In a robot's head a plastic face frame is held 28 mm in front of a 3 mm steel plate at four points, 146 mm to each side of the middle and 79 mm above and below it, which makes 400 distance pieces a year. An M3 × 10 screw comes from each side, through 3 mm of plastic in front and through the steel behind; the wall of the screen's well passes 15 mm from each point toward the middle. Someone leaning on the frame presses down with 150 N, about 38 N per point, and the frame must come off for service while the distance pieces stay on the plate.

The load acts across the part at its front end, so it tries to tip it off the plate: 38 N × 28 mm is about 1.1 N m. At a diameter of 10 mm the foot inside the chamfer is 9.4 mm wide; with a lever of 4.7 mm, some 230 N of screw tension keeps it seated, which an M3 screw gives easily. A diameter of 10 mm also stays 10 mm clear of the screen's well.

Each end has an M3 thread 10 mm deep. The screws reach 7 mm into it, so neither bottoms nor meets the other, and the front one can be undone while the rear one holds. Between the threads runs a plain 2.5 mm hole.

Drawn 6061 bar already has the right diameter, so only the ends are worked: faced, chamfered 0.3 mm, drilled half way and tapped. Both ends are alike, so one turning program does both and the part can't be fitted the wrong way round.

CAD program (CadQuery, mm):

```python
"""Head spacer."""

import cadquery as cq

HEAD_WALL = 3
BEZEL_D = 34
STEP_DEPTH = 3
PITCH = {3: 0.5, 4: 0.7, 5: 0.8, 6: 1, 8: 1.25}
SPACER_D, SPACER_L, SPACER_TAP = 10, BEZEL_D - STEP_DEPTH - HEAD_WALL, 10


def turned(points):
    """A body of revolution about z from a profile of (radius, z)."""
    return cq.Workplane("XZ").polyline(points).close().revolve(360, (0, 0, 0), (0, 1, 0))


EDGE = 0.3

core = (3 - PITCH[3]) / 2
half = [(core, SPACER_TAP), (1.5, SPACER_TAP), (1.5, 0), (SPACER_D / 2 - EDGE, 0), (SPACER_D / 2, EDGE)]

result = turned([*half, *[(r, SPACER_L - z) for r, z in reversed(half)]])
```
